- This piece keeps falling dust and chips off the guide and cylinder of a 480 mm long slide, and people lean on it.
- Datum: x = 0 mid-length, y = 0 centre line, z = 0 on the machine bed.
- Supports: an end block at each end, |x| = 230 to 240. Each offers shoulders at z = 41 and a raised crown, flat at z = 44.7 within y = ±21.5.
- Hold-down: four clamps at the ends grip a 1.5 mm thick edge resting on the shoulders, between |y| = 36.1 and 37.8, with about 180 N each.
- Below it a carriage travels to |x| = 215. Its top is at z = 38, with a channel 16 mm wide, centred on y = 15.5, down to z = 30.
- The carriage's wings pass at |y| = 39, and a tool plate passes at z = 48.
- Load: 200 N downward at mid-length, without touching the carriage.
- Needed: 500 a year.

The load spans about 470 mm, and only 10 mm of height lies between carriage and tool plate. A plain cover in that space has about 360 mm⁴ and would sag 17 mm. The channel is the only place for depth, so a hollow rib 12 mm wide runs in it down to z = 32.5. The section then has 3800 mm⁴: 200 × 470³ / (48 × 70 000 × 3800) = 1.6 mm of sag, with 2.5 mm free under the rib.

A constant section of this shape suits extrusion in 6063-T6. The top is 1.6 mm thick and the rib's walls 2 mm. Feet 1.5 mm thick, 75 mm over both, go under the clamps and leave 1.5 mm to each wing.

At each end the rib is milled away for 10.2 mm and the underside rebated by 0.3 mm. The cover then lies on the crowns, which take the load close to the rib. The rib's ends locate it lengthwise with 0.2 mm of play at each block.

The model, in FreeCAD:

```python
"""Cover."""

import FreeCAD as App
import Part
from FreeCAD import Vector

LENGTH = 480
RAIL_Y = 15.5
EDGE_R = 0.5  # only a margin in height for picking the lower corners, which FOOT_R rounds
BLOCK_T = 10
SHOULDER_Z = 41
COVER_W, COVER_Z, COVER_R = 72, 46, 1.2
COVER_T, COVER_SIDE, COVER_SLANT = 1.6, 8, 4
SPINE_W, SPINE_Z, SPINE_WALL, SPINE_FLOOR = 12, 32.5, 2, 2.5
REBATE_W, REBATE_H, REBATE_R = 54, 0.3, 5.5  # under each end; it lies on the crown, and the rib's ends locate the cover between the end blocks
FOOT_W, FOOT_T, FOOT_R = 75, 1.5, 0.4
LINE_Y, LINE_W = 30, 0.5  # two fine lines along the top
COVER_PLAY = 0.2  # between the rebate's end and the end block


def mirrored(half):
    """A whole outline from its half at y > 0."""
    return half + [(-y, z) for y, z in reversed(half)]


def bar(outline):
    """A bar over the whole length from its outline in y and z."""
    points = [Vector(-LENGTH / 2, y, z) for y, z in outline]
    return Part.Face(Part.makePolygon(points + points[:1])).extrude(Vector(LENGTH, 0, 0))


def long_edges(shape):
    return [e for e in shape.Edges if e.BoundBox.XLength > LENGTH / 2]


inner, under = COVER_W / 2 - COVER_SIDE, COVER_Z - COVER_T
outside = [(FOOT_W / 2, SHOULDER_Z), (FOOT_W / 2, SHOULDER_Z + FOOT_T), (COVER_W / 2, SHOULDER_Z + FOOT_T), (COVER_W / 2, COVER_Z)]
cover = bar(mirrored([(inner - COVER_SLANT, under), (inner, SHOULDER_Z), *outside]))

spine = Part.makeBox(LENGTH, SPINE_W, under - SPINE_Z, Vector(-LENGTH / 2, RAIL_Y - SPINE_W / 2, SPINE_Z))
hollow = Part.makeBox(
    LENGTH, SPINE_W - 2 * SPINE_WALL, under - SPINE_Z - SPINE_FLOOR,
    Vector(-LENGTH / 2, RAIL_Y - SPINE_W / 2 + SPINE_WALL, SPINE_Z + SPINE_FLOOR),
)
cover = cover.fuse(spine).removeSplitter().cut(hollow)

cover = cover.makeFillet(FOOT_R, [e for e in long_edges(cover) if e.CenterOfMass.z < under + EDGE_R])
cover = cover.makeFillet(COVER_R, [e for e in long_edges(cover) if e.CenterOfMass.z > COVER_Z - 0.01])

for y in (LINE_Y, -LINE_Y):
    r = LINE_W / 2
    cover = cover.cut(bar([(y + r, COVER_Z), (y, COVER_Z + r), (y - r, COVER_Z), (y, COVER_Z - r)]))

rebate_l = 2 * (BLOCK_T + COVER_PLAY)
rebate_depth = COVER_Z - SPINE_Z
for x in (LENGTH / 2, -LENGTH / 2):
    rebate = Part.makeBox(
        rebate_l, REBATE_W, rebate_depth,
        Vector(x - rebate_l / 2, -REBATE_W / 2, under + REBATE_H - rebate_depth),
    )
    rebate = rebate.makeFillet(REBATE_R, [e for e in rebate.Edges if e.BoundBox.ZLength > rebate_depth / 2])
    cover = cover.cut(rebate)

result = cover
Part.show(result)
```
